- Clear floor under six liquid samples on a disposable cell counting slide. A camera looks up through it.
- Datum: leading end x = 0, centreline y = 0, upper face z = 0.
- Above: a clear acrylic cover, 94.5 × 25 mm, corners R1. It rests on flat lands and brings every raised feature that the seal needs. The joint must seal with nothing added that a sample could touch.
- The cover is located by a round hole, 2.1 mm, at (4, 8.5) and a slot, 2.4 along x by 2.1, at (90.5, 8.5). Both are 0.5 deep and narrow upward at 10° a side.
- Below: a 0.1 mm film with 6 × 11.2 mm windows. Cover and film leave 1 mm of height.
- Loads: pipette tip, 1 N, over a window; 181 N·mm lengthwise bending shared with the cover, whose weakest section is 21 × 1 mm, 0.2 mm above this part.
- Water-based samples, 4 to 40 °C.
- Our presses need 1 mm walls in clear plastic.
- 500,000 a year.

The camera needs a plain, clear window and the cover needs a flat seat, so this is a flat plate with nothing on it but two pegs. It is moulded in acrylic in a polished tool. The cover is acrylic too, and like plastics weld without glue.

The plate is 1 mm thick, the least the presses fill, and takes up all of the 1 mm available. Under the tip, even a strip 1 mm wide across the 6 mm window would see only 1 × 6 / 4 ÷ (1/6) = 9 MPa. In bending, plate and cover together also give about 9 MPa here. Alone, the plate would see 43 MPa, so it depends on the joint.

The outline matches the cover's, with 1° of draft narrowing downward. The pegs are 2 mm across at the foot, with the holes' 10° taper, which leaves 0.05 mm a side across the plate. At 0.4 mm high they stop 0.1 mm short of the holes' ends, so they can't hold the cover up.

The model, in FreeCAD:

```python
"""Base. Clear floor of the chambers; z = 0 is its inner face."""

import math

import FreeCAD as App
import Part
from FreeCAD import Vector

LENGTH, WIDTH, CORNER_R = 94.5, 25, 1
WALL = 1
EDGE_DRAFT = 1
STEP_DRAFT = 10
PEG_D = 2
PEG_H = 0.4
PEG_INSET = 4
PEG_XS, PEG_Y = [PEG_INSET, LENGTH - PEG_INSET], WIDTH / 2 - PEG_INSET


def outline(inset=0, z=0):
    x0, x1 = CORNER_R, LENGTH - CORNER_R
    y = WIDTH / 2 - CORNER_R
    centres = [(x1, -y), (x1, y), (x0, y), (x0, -y)]
    arcs = []
    for i, (cx, cy) in enumerate(centres):
        circle = Part.Circle(Vector(cx, cy, z), Vector(0, 0, 1), CORNER_R - inset)
        start = (i - 1) * math.pi / 2
        arcs.append(Part.Arc(circle, start, start + math.pi / 2))
    edges = []
    for arc, following in zip(arcs, arcs[1:] + arcs[:1]):
        edges.append(arc.toShape())
        edges.append(Part.LineSegment(arc.EndPoint, following.StartPoint).toShape())
    return Part.Wire(edges)


edge_inset = WALL * math.tan(math.radians(EDGE_DRAFT))
base = Part.makeLoft([outline(edge_inset, -WALL), outline()], True, True)

peg_top_r = PEG_D / 2 - PEG_H * math.tan(math.radians(STEP_DRAFT))
pegs = [Part.makeCone(PEG_D / 2, peg_top_r, PEG_H, Vector(x, PEG_Y, 0)) for x in PEG_XS]

result = base.multiFuse(pegs).removeSplitter()
Part.show(result)
```
